An upright box on a robot's open deck protects two air units. This part is its back and two side walls; separate end plates close top and bottom, and a lid closes the front against foam 16 mm wide. Two a year.

Zero: middle of the back's outer face; x up, y sideways, z toward the lid.
- Filter unit: M4 at (60, −80) and (60, −40). It fills x = −40 to 120 and stands 50 mm off the back.
- Valve: M4 at (−30, 40) and (−30, 80), 40 mm deep.
- Hoses enter from below and need about 50 mm to straighten.
- In the bottom plate, clamping bars 22 mm wide lie at y = ±146, from z = 3 to 105.
- Side wall at −y: a 138 × 44 opening at x = 71, z = 53, for a cover with M5 screws on 164 × 52.

Rain and dust; the units weigh 0.7 kg.

The clamping bars settle the plan. They reach y = ±157, so a 320 mm box leaves 1.5 mm beside them inside its walls. They reach z = 105, and a depth of 123 mm clears them and the units. A height of 356 mm leaves the hoses room to straighten below the valve.

Back and sides are one piece of 1.5 mm DC01 steel, laser-cut and folded, so no seam faces the units. The end plates are welded in and the whole is powder coated against rain.

The front edges turn inward by 22 mm, which stiffens them and gives the foam its seat. Standoffs pressed into six 7.1 mm holes there take the lid's screws. Round the side opening, pressed M5 nuts let the cover be changed from outside. The units bolt through plain 4.5 mm holes in the back.

The part in build123d (millimetres):

```python
"""Valve box."""

from functools import cache
from build123d import *

X, Y, Z = Vector(1, 0, 0), Vector(0, 1, 0), Vector(0, 0, 1)
BOTH = (-1, 1)
CLEAR = {3: 3.4, 4: 4.5, 5: 5.5, 6: 6.6, 8: 9, 10: 11, 12: 13}  # clearance holes, ISO 273
CLINCH_HOLE = 6.4
STANDOFF_HOLE = {3: 4.2, 5: 7.1}
CASE_T = 1.5
CASE_LIP = 22
CASE_POST = 11
VALVE_BOX = (356, 320, 123)
GLAND_PLATE_AT = (71, 53)
GLAND_SCREWS = (164, 52)
GLAND_WINDOW = (138, 44)
AIR_UNIT_AT, VALVE_AT, AIR_SCREWS = (60, -60), (-30, 60), 40  # in the valve box


def grid(dx, dy, z=0):
    return [Vector(i * dx / 2, j * dy / 2, z) for i in BOTH for j in BOTH]


def block(x, y, z, r=0, along=Axis.Z, mode=Mode.ADD):
    """A box between the limits x, y and z, with its edges along one axis rounded."""
    box = Solid.make_box(x[1] - x[0], y[1] - y[0], z[1] - z[0], Plane((x[0], y[0], z[0])))
    add(box.fillet(r, box.edges().filter_by(along)) if r else box, mode=mode)


def span(size, middle=0):
    return middle - size / 2, middle + size / 2


def pins(points, way, d, length, mode=Mode.ADD):
    add([Solid.make_cylinder(d / 2, length, Plane(p, z_dir=way)) for p in points], mode=mode)


def holes(points, way, d, depth):
    pins(points, way, d, depth, Mode.SUBTRACT)


def flange(start, end, out, up, t, *steps):
    """Sheet that leaves the edge start-end of its upper face along out. A step is a flat length, or a bend (angle toward up, inside radius)."""
    start, end, here, way = Vector(start), Vector(end), Vector(), X
    with BuildSketch(Plane(start, x_dir=out, z_dir=out.cross(up))) as section:
        with BuildLine():
            Line(here, here - Y * t)
            for step in steps:
                normal = Z.cross(way)
                if isinstance(step, tuple):
                    angle, r = step
                    centre = here + normal * (r if angle > 0 else -r - t)
                    for p in (here - normal * t, here):
                        ThreePointArc(*(centre + (p - centre).rotate(Axis.Z, angle * f) for f in (0, 0.5, 1)))
                    here, way = centre + (here - centre).rotate(Axis.Z, angle), way.rotate(Axis.Z, angle)
                else:
                    for p in (here - normal * t, here):
                        Line(p, p + way * step)
                    here += way * step
            Line(here, here - Z.cross(way) * t)
        make_face()
    extrude(section.sketch, (end - start).length, dir=(end - start).normalized())


def lid_posts(size, z=0):
    """Six along the sides, then one at the -x and one at the +x end"""
    x, y = size[0] / 2, size[1] / 2
    return [Vector(k * (x - 60), s * (y - CASE_POST), z) for k in (-1, 0, 1) for s in BOTH] + [Vector(s * (x - CASE_POST), 0, z) for s in BOTH]


def case_body(size):
    """A folded channel with lips turned in, about the middle of its floor."""
    t, turn = CASE_T, 2 * CASE_T
    x, y, height = size[0] / 2, size[1] / 2 - turn, size[2]
    block((-x, x), (-y, y), (0, t))
    for s in BOTH:
        flange((-x, s * y, t), (x, s * y, t), Y * s, Z, t, (90, t), height - 2 * turn, (90, t), CASE_LIP - turn)
    holes(lid_posts(size, height)[:6], -Z, STANDOFF_HOLE[5], t)


GLAND_NUTS = [Vector(GLAND_PLATE_AT[0] + p.X, CASE_T - VALVE_BOX[1] / 2, GLAND_PLATE_AT[1] + p.Y) for p in grid(*GLAND_SCREWS)]
AIR_HOLES = [Vector(0, s * AIR_SCREWS / 2, 0) for s in BOTH]


@cache
def make_valve_box():
    """It stands on its -x end."""
    with BuildPart() as part:
        case_body(VALVE_BOX)
        holes(GLAND_NUTS, -Y, CLINCH_HOLE, CASE_T)
        block(span(GLAND_WINDOW[0], GLAND_PLATE_AT[0]), span(2 * CASE_T, -VALVE_BOX[1] / 2), span(GLAND_WINDOW[1], GLAND_PLATE_AT[1]), 5, Axis.Y, Mode.SUBTRACT)
        holes([Vector(unit) + p for unit in (AIR_UNIT_AT, VALVE_AT) for p in AIR_HOLES], Z, CLEAR[4], CASE_T)
    return part.part


result = make_valve_box()
```
